- Job: carry a soccer robot's air system, mirror tower, kicker bracket and 5 kg of equipment above its lid.
- Datum: the robot's vertical axis, at the top of the 3 mm spacers on the lid; y runs rearward.
- Lid screws, M5: (±135, −120), (±135, 75) and (±12, −189) mm. The last two also hold a valve bracket.
- Tower: M6 screws from below at (±61.5, ±45).
- Bottle clips: M4 at (±49, ±73). Regulator: M4 at (−110, −57) and (−130, −85).
- Kicker bracket: its upright face at y = −201, with two M5 screws at x = ±29, 6 mm up. They pull with up to 320 N together.
- Room: disk screws in the lid begin at y = 89.
- Indoors. 30 a year.

The bracket's screws enter the front edge, so the plate needs enough thickness for an M5 thread. At 12 mm there are 3.5 mm of material above and below it. PVC at that thickness weighs about 1.1 kg; aluminium would weigh about twice as much.

The outline is milled: a main field 290 mm wide, from y = −130 to 85, and a 78 mm tongue that reaches forward to the bracket. The rear edge stops 4 mm short of the disk's screws. The tongue's inside corners have a 7 mm radius, which suits the cutter and avoids a notch.

The edge threads are 16 mm deep. With 160 N on each, the thread shear stays below 1.5 MPa, low enough for plastic. The tower's screws are countersunk from below, because only 3 mm separates plate and lid. The four corner screws are countersunk from above. Clips and regulator screw into M4 threads right through the plate.

CAD program (build123d, mm):

```python
"""Adapter plate."""

import math
from build123d import *

PLATE = 3
PITCH = {3: 0.5, 4: 0.7, 5: 0.8, 6: 1, 8: 1.25, 10: 1}  # M10 is a fine thread
CLEAR = {3: 3.4, 4: 4.5, 5: 5.5, 6: 6.6, 8: 9}
COUNTERSINK = {3: 6.72, 4: 8.96, 5: 11.2, 6: 13.44}  # ISO 10642
TONGUE_THREAD = 16
APOTHEM = 201
DRUM_TOP = 362
DECK = DRUM_TOP + PLATE
ADAPTER_HALF, ADAPTER_FRONT, ADAPTER_REAR, ADAPTER_T, ADAPTER_LIFT, TONGUE_HALF = 145, -130, 85, 12, 3, 39
ADAPTER_Z = DECK + ADAPTER_LIFT
ADAPTER_TOP = ADAPTER_Z + ADAPTER_T
BAND_T = 1
BAND_Y = 73
BAND_SCREW = 49
CHEEK_X = 61.5
CHEEK_H = 76
CHEEK_SCREW = 45
BRACKET_T = 16
CYLINDER_Y = -APOTHEM - BRACKET_T
FORE = (0, -1, 0)
AFT = (0, 1, 0)
LEFT = (1, 0, 0)
SIDES = (-1, 1)
ON_BASE = (Align.CENTER, Align.CENTER, Align.MIN)
HANGING = (Align.CENTER, Align.CENTER, Align.MAX)


def facing(at, way):
    return Location(Plane(at, x_dir=AFT if abs(way[0]) > 0.9 else LEFT, z_dir=way))


def raised(places, height):
    return [p * Pos(0, 0, height) for p in places]


def behind(places, depth):
    """The same holes seen from the other side, a given depth down."""
    return [p * Pos(0, 0, -depth) * Rot(180, 0, 0) for p in places]


def on_each(homes, places):
    return [h * p for h in homes for p in places]


ADAPTER = Pos(0, 0, ADAPTER_Z)
REGULATOR = Pos(-120, -85, ADAPTER_TOP)
ADAPTER_HOLES = [Pos(s * 135, y, ADAPTER_TOP) for s in SIDES for y in (-120, 75)]
TONGUE_HOLES = [Pos(s * 12, -189, ADAPTER_TOP) for s in SIDES]
CHEEKS = [Pos(s * CHEEK_X, 0, ADAPTER_TOP) for s in SIDES]
CHEEK_BOLTS = [Pos(0, s * CHEEK_SCREW, CHEEK_H) for s in SIDES]
BANDS = [Pos(0, s * BAND_Y, ADAPTER_TOP) for s in SIDES]
BAND_BOLTS = [Pos(s * BAND_SCREW, 0, BAND_T) for s in SIDES]
REGULATOR_BOLTS = [Pos(10, 28), Pos(-10, 0)]
CHEEK_HOLES = behind(on_each(CHEEKS, CHEEK_BOLTS), CHEEK_H + ADAPTER_T)
ADAPTER_THREADS = raised(on_each(BANDS, BAND_BOLTS), -BAND_T) + on_each([REGULATOR], REGULATOR_BOLTS)
BRACKET_HOLES = [facing((s * 29, CYLINDER_Y, ADAPTER_Z + ADAPTER_T / 2), FORE) for s in SIDES]


def outline(corners):
    """A face through corners (x, y), or (x, y, radius) where the corner is rounded."""
    runs = []
    for before, corner, after in zip(corners[-1:] + corners[:-1], corners, corners[1:] + corners[:1]):
        tip, radius = Vector(corner[:2]), corner[2] if len(corner) > 2 else 0
        back, on = (Vector(before[:2]) - tip).normalized(), (Vector(after[:2]) - tip).normalized()
        half = math.acos(back.dot(on)) / 2
        reach = radius / math.tan(half)
        crown = tip + (back + on).normalized() * (radius / math.sin(half) - radius) if radius else None
        runs.append((tip + back * reach, crown, tip + on * reach))
    edges = []
    for (start, crown, end), following in zip(runs, runs[1:] + runs[:1]):
        if crown is not None:
            edges.append(Edge.make_three_point_arc(start, crown, end))
        if (following[0] - end).length > 1e-6:
            edges.append(Edge.make_line(end, following[0]))
    face = Face(Wire(edges))
    return face if face.normal_at().Z > 0 else -face


def both_halves(half):
    """Corners of one half, followed by their mirror images."""
    return half + [(-c[0], *c[1:]) for c in half[::-1]]


def holes(places, d, depth, home=Location()):
    with Locations(*[home.inverse() * p for p in places]):
        Cylinder(d / 2, depth, align=HANGING, mode=Mode.SUBTRACT)


def drilled(places, d, depth, home=Location()):
    """Blind holes that end in the drill's point."""
    holes(places, d, depth, home)
    with Locations(*[home.inverse() * p for p in behind(places, depth)]):
        Cone(d / 2, 0, 0.3 * d, align=ON_BASE, mode=Mode.SUBTRACT)


def tapped(places, size, depth, home=Location()):
    """Blind threads, drilled three pitches deeper."""
    holes(places, size, depth, home)
    drilled(places, round(size - PITCH[size], 1), depth + 3 * PITCH[size], home)


def countersunk(places, size, depth, home=Location()):
    holes(places, CLEAR[size], depth, home)
    with Locations(*[home.inverse() * p for p in behind(places, 0)]):
        Cone(COUNTERSINK[size] / 2, 0, COUNTERSINK[size] / 2, align=ON_BASE, mode=Mode.SUBTRACT)


with BuildPart() as plate:
    corners = [(TONGUE_HALF, -APOTHEM, 1), (TONGUE_HALF, ADAPTER_FRONT, 7), (ADAPTER_HALF, ADAPTER_FRONT, 2), (ADAPTER_HALF, ADAPTER_REAR, 2)]
    extrude(outline(both_halves(corners)), ADAPTER_T)  # the whole plate, with the tongue that carries the kicker
    countersunk(ADAPTER_HOLES, 5, ADAPTER_T, ADAPTER)
    countersunk(CHEEK_HOLES, 6, ADAPTER_T, ADAPTER)
    holes(TONGUE_HOLES, CLEAR[5], ADAPTER_T, ADAPTER)
    holes(ADAPTER_THREADS, 4, ADAPTER_T, ADAPTER)
    tapped(raised(BRACKET_HOLES, -BRACKET_T), 5, TONGUE_THREAD, ADAPTER)

result = plate.part
```
